When the shelf of our step ladder is pressed down, the noses of its arms rise beside a fixed rod. A catch on each arm must snap past that rod and hold.

Datum, with the shelf locked: the arm's flat underside and the axis of the 4.5 mm level rod. The rod is 34.5 mm above the underside's plane and 33.5 mm ahead of the arm's nose. The arm is 19 mm wide; a pin crosses it 68.9 mm behind the rod. A step lies 10 mm above the rod's axis, with a pocket 24 mm across and 6 mm deep, centred 4.65 mm ahead of the rod.

Under load the nose can sink 4.7 mm at the rod, and the catch must not let go. A hand lifting the shelf's tail, 210 mm behind a pivot that is itself 203.5 mm behind the rod, must free both catches with less than 50 N. Two per ladder: 40,000 a year.

A leaf spring does this with no moving joint. It is spring steel, 0.8 × 16 mm, stamped, bent and blackened. A foot lies under the arm, and a leaf stands up 2 mm ahead of the rod. A 45 degree ramp leans back over the rod, and above it a lead-in slopes forward so that the rod pushes the leaf aside on the way in. The ramp is drawn 0.4 mm into the rod, so it bears with some preload and takes up play.

The bend at the ramp's end stands 7.4 mm above the rod's axis. But to pass, the leaf must be pushed about 4.3 mm aside, which bows the foot down and lowers the bend by about 2.4 mm. So it passes the rod once the nose has sunk about 5 mm, and the 4.7 mm under load doesn't free it. A firm lift does, because the ramp is not square. Only 0.3 mm is in hand, which is little between wooden parts: before the catch is made, the first screw hole, with its pilot in the arm, should move from 59 to 50 mm behind the leaf. The foot then bows less, and the bend passes after about 5.4 mm.

The foot is 98 mm long, with screw holes 59 and 90 mm behind the leaf, one on each side of the arm's pin. The free length ahead of the first screw flexes too, which keeps the spring soft: I estimate 200 MPa as it passes. The bends have a 5 mm radius.

The part in FreeCAD (millimetres):

```python
"""Shelf catch. Origin: on the arm's underside, in the leaf's middle; the ramp points rearward."""

import FreeCAD as App
import Part
from FreeCAD import Vector
from math import cos, radians, sin, tan

BOARD = 19
EASE = 3
LEAN, RAIL_TOP = 17, 1698
RAIL_W = 67
FIRST_STEP, PITCH = 310, 305  # along the frame
STEP_W = 85
STEP_NOSE = 6
REAR_LEAN = 15
LEG_W = 41
HINGE_DROP, HINGE_BACK = 30, 101  # under the cap and behind the climbing face
WIRE = 4.5
ROD_SUNK = 3.25
TOP_ROD_DROP = 10  # the top step's rod hangs free
PIVOT_DROP, SHELF_SET = 238, 4  # down the leg from the hinge; the shelf's rear stands up by SHELF_SET degrees
CATCH_T, CATCH_W, CATCH_R = 0.8, 16, 5
CATCH_RAMP, RAMP_ANGLE, CATCH_LEAD, LEAD_ANGLE = 13, 45, 10, 50  # the ramp that bears on the rod; the lead-in above it
CATCH_GAP, CATCH_PRESS = 2, 0.4  # the leaf stands CATCH_GAP before the rod; its ramp is drawn CATCH_PRESS into it
CATCH_FOOT, CATCH_SCREWS = 98, (59, 90)  # back from the leaf; one screw each side of the arm's pin
CORNER_R = 3
SCREW_HOLE = 3.2
COS = cos(radians(LEAN))
TAN = tan(radians(LEAN))


def on_rail(z, behind=RAIL_W / 2):
    """The point at height z that lies so far behind the climbing face."""
    return z * TAN + behind / COS, z


def on_leg(drop, behind=0):
    """The point so far down the legs from the hinge, and so far behind their middle line."""
    lean = radians(REAR_LEAN)
    return HINGE[0] + drop * sin(lean) + behind * cos(lean), HINGE[1] - drop * cos(lean) + behind * sin(lean)


def on_shelf(y, z):
    """That point along and above the shelf, from its pivot."""
    at = SHELF.inverse().multVec(Vector(0, y, z))
    return at.y, at.z


def bent_line(points, radius, shift):
    """The edges of the line through the points, its bends rounded to radius, then moved sideways by shift."""
    across = Vector(1, 0, 0)
    edges = []
    heading = (points[1] - points[0]).normalize()
    start = points[0] + across.cross(heading) * shift
    for corner, after in zip(points[1:], points[2:]):
        onward = (after - corner).normalize()
        turn = heading.getAngle(onward)
        reach = radius * tan(turn / 2)
        inward = (onward - heading).normalize()
        halfway = (heading + onward).normalize()
        middle = corner + inward * (radius / cos(turn / 2) - radius)
        arc_start = corner - heading * reach + across.cross(heading) * shift
        arc_middle = middle + across.cross(halfway) * shift
        arc_end = corner + onward * reach + across.cross(onward) * shift
        edges.append(Part.LineSegment(start, arc_start).toShape())
        edges.append(Part.Arc(arc_start, arc_middle, arc_end).toShape())
        start, heading = arc_end, onward
    end = points[-1] + across.cross(heading) * shift
    edges.append(Part.LineSegment(start, end).toShape())
    return edges


STEP_Z = [(FIRST_STEP + n * PITCH) * COS - BOARD for n in range(5)]  # undersides, from the floor up
STEP_Y = [(z + BOARD) * TAN - STEP_NOSE + STEP_W / 2 for z in STEP_Z]
STEP_RODS = [on_rail(z + ROD_SUNK) for z in STEP_Z[:4]] + [on_rail(STEP_Z[4] - TOP_ROD_DROP)]
HINGE = on_rail(RAIL_TOP - HINGE_DROP, HINGE_BACK)
PIVOT = on_leg(PIVOT_DROP)
SHELF = App.Placement(Vector(0, *PIVOT), App.Rotation(Vector(1, 0, 0), SHELF_SET))
ARM_TOP = on_shelf(STEP_Y[4] + STEP_W / 2 - EASE, STEP_Z[4] + EASE)[1] - EASE  # the noses stop under the top step's rear edge
CATCH_ROD, RAMP, CATCH_AHEAD = on_shelf(*STEP_RODS[4]), radians(RAMP_ANGLE), CATCH_GAP + (WIRE + CATCH_T) / 2
CATCH_RISE = CATCH_ROD[1] - ARM_TOP + LEG_W + (CATCH_AHEAD * (1 - cos(RAMP)) - CATCH_GAP - CATCH_PRESS) / sin(RAMP)

crest = CATCH_RAMP * sin(RAMP), CATCH_RISE + CATCH_RAMP * cos(RAMP)
tip = crest[0] - CATCH_LEAD * sin(radians(LEAD_ANGLE)), crest[1] + CATCH_LEAD * cos(radians(LEAD_ANGLE))
bends = [(CATCH_FOOT, -CATCH_T / 2), (0, -CATCH_T / 2), (0, CATCH_RISE), crest, tip]
path = [Vector(-CATCH_W / 2, y, z) for y, z in bends]

left = bent_line(path, CATCH_R + CATCH_T / 2, CATCH_T / 2)
right = bent_line(path, CATCH_R + CATCH_T / 2, -CATCH_T / 2)
ends = [
    Part.LineSegment(left[0].Vertexes[0].Point, right[0].Vertexes[0].Point).toShape(),
    Part.LineSegment(left[-1].Vertexes[-1].Point, right[-1].Vertexes[-1].Point).toShape(),
]
outline = Part.Wire(Part.sortEdges(left + right + ends)[0])
catch = Part.Face(outline).extrude(Vector(CATCH_W, 0, 0))

corners = [edge for edge in catch.Edges if edge.Length < 2 * CATCH_T]
catch = catch.makeFillet(CORNER_R, corners)
for y in CATCH_SCREWS:
    catch = catch.cut(Part.makeCylinder(SCREW_HOLE / 2, CATCH_T, Vector(0, y, -CATCH_T)))

result = catch
Part.show(result)
```
